- Ties together the upper ends of two upright wheel pins on a clamp jaw.
- Datum: midway between the pin axes, on this part's underside; forward is toward the work.
- Pins: 38 mm diameter, 50 mm left and right. They must not turn or climb.
- Wheels 90 mm across turn on the pins below, and they alone may touch the work.
- A block 63.5 mm long and 203 mm wide supports the part from 50 to 114 mm behind the pins.
- M16 threads, 19 mm deep, begin 127 mm below the datum, 82 mm back and 65 mm to each side. The longest stock screw is 150 mm.
- Each pin pushes backward with up to 4 kN.
- Scale and weld spatter.
- Yearly need: 120.

The pins are held at their feet, so this plate only has to keep their tops from leaning back. Plate of C45, 25.4 mm thick, gives each 38 mm bore a long seat: 4,000 / (38 x 25.4) = 4 MPa.

The front edge stands 35 mm ahead of the pins, 10 mm behind the wheels' treads, and its corners are rounded to 25 mm so that plates don't catch. That leaves 16 mm of metal before each bore, enough thread for an M8 set screw that locks the pin.

The screw heads are sunk 20 mm. Only 5.4 mm remains under them, but the block backs it, and a 150 mm screw then enters its thread by 17.6 mm.

The outline is plasma-cut; the pin bores are machined, since they set the wheels upright.

The part in CadQuery (millimetres):

```python
"""Jaw plate. The origin lies on the underside, 220 mm ahead of the brief's datum; x runs backward, away from the work, and z up."""

import cadquery as cq

P25 = 25.4
CLEAR = {4: 4.5, 6: 6.6, 8: 9, 10: 11, 12: 13.5, 16: 17.5, 20: 22}  # ISO 273 clearance holes
COUNTERBORE = {12: 20, 16: 26, 20: 33}  # DIN 974, for cap screws
JAW_X = 302
JAW_T = 63.5
JAW_W = 203.2
JAW_SCREWS = 130
JAW_SEAT = 20
FLANGE_WHEEL_X = 220
FLANGE_WHEEL_PITCH = 100
WHEEL_PIN_D = 38


def row(pitch, count):
    return [pitch * (k - (count - 1) / 2) for k in range(count)]


WHEEL_SPOTS = [(FLANGE_WHEEL_X, y) for y in row(FLANGE_WHEEL_PITCH, 2)]
JAW_HOLES = [(JAW_X, y) for y in row(JAW_SCREWS, 2)]

FRONT = FLANGE_WHEEL_X - WHEEL_PIN_D / 2 - 16
BACK = JAW_X + JAW_T / 2

plate = (
    cq.Workplane("XY", origin=(FRONT, 0, 0))
    .box(BACK - FRONT, JAW_W, P25, centered=(False, True, False))
    .edges("|Z and <X")
    .fillet(25)
    .faces(">Z")
    .workplane(origin=(0, 0, P25))
    .pushPoints(WHEEL_SPOTS)
    .hole(WHEEL_PIN_D)
    .pushPoints(JAW_HOLES)
    .cboreHole(CLEAR[16], COUNTERBORE[16], JAW_SEAT)
)

# Holes from the front edge into the wheel pin bores
cross_holes = (
    cq.Workplane("YZ", origin=(FRONT, 0, P25 / 2))
    .pushPoints([(y, 0) for _, y in WHEEL_SPOTS])
    .circle(8 / 2)
    .extrude(20)
)

result = plate.cut(cross_holes)
```
